A vertical ram's weight is carried by air in a cylinder inside it. The cylinder moves with the ram; we need the piston that stays still in it.

The cylinder is a honed, hard-anodised aluminium tube with a 20 H7 bore. It slides over the piston by 600 mm at up to 250 mm/s. Air of up to 0.35 MPa stands above the piston and the room's air below. The piston hangs on a 5 mm steel feed tube with an M5 thread at its end, screwed in by 7 mm with sealant. The tube's lower end is open, and its air outlet is a cross hole 18 mm from that end, which has to stay free above the piston.

The upward force must be steady to a fraction of a newton, so rubbing seals are out. We can spare 10 l/min of leakage. The air is filtered but dry. We make 200 a year.

Without a seal, the gap itself has to do the sealing. The piston is turned to 19.97 mm, 0.03 mm under the bore, and the leaking air forms a film between them. Centred, it loses about 2 l/min at 0.22 MPa and 4 l/min at 0.35 MPa. H7 lets the bore vary by 0.021 mm, nearly as much as the gap, so each piston is matched to its tube.

Brass C360 turns to a fine finish and can touch the hard-anodised bore dry without seizing. Both outer edges have 0.5 mm chamfers, so they can't scrape.

At 14 mm long the piston gives the gap enough length to throttle the flow. The M5 hole enters from the top and stops 2.3 mm short of the lower face, since the feed tube is open there and would otherwise blow straight through. With 7 mm screwed in, the tube's outlet is 11 mm above the piston. The pull on the thread is only 110 N.

The model, in CadQuery:

```python
"""Piston. Matched to its honed tube with 0.03 of play, through which 2 to 4 l/min leak as an air film; origin at its lower face."""

import math
import cadquery as cq

PITCH = 0.8
BORE = 20
ROD_D = 5
PISTON_L = 14
PISTON_THREAD = 7

r = BORE / 2 - 0.015
piston = cq.Workplane("XY").circle(r).extrude(PISTON_L).edges("%CIRCLE").chamfer(0.5)

# Blind tapped hole, drilled three pitches deeper than its thread
core_r = (ROD_D - PITCH) / 2
thread_end = PISTON_L - (PISTON_THREAD + 1)
drill_end = thread_end - 3 * PITCH
tip = drill_end - core_r / math.tan(math.radians(118 / 2))
tapped_hole = (
    cq.Workplane("XZ")
    .polyline(
        [
            (0, PISTON_L),
            (ROD_D / 2, PISTON_L),
            (ROD_D / 2, thread_end),
            (core_r, thread_end),
            (core_r, drill_end),
            (0, tip),
        ]
    )
    .close()
    .revolve(360, (0, 0, 0), (0, 1, 0))
)

result = piston.cut(tapped_hole)
```
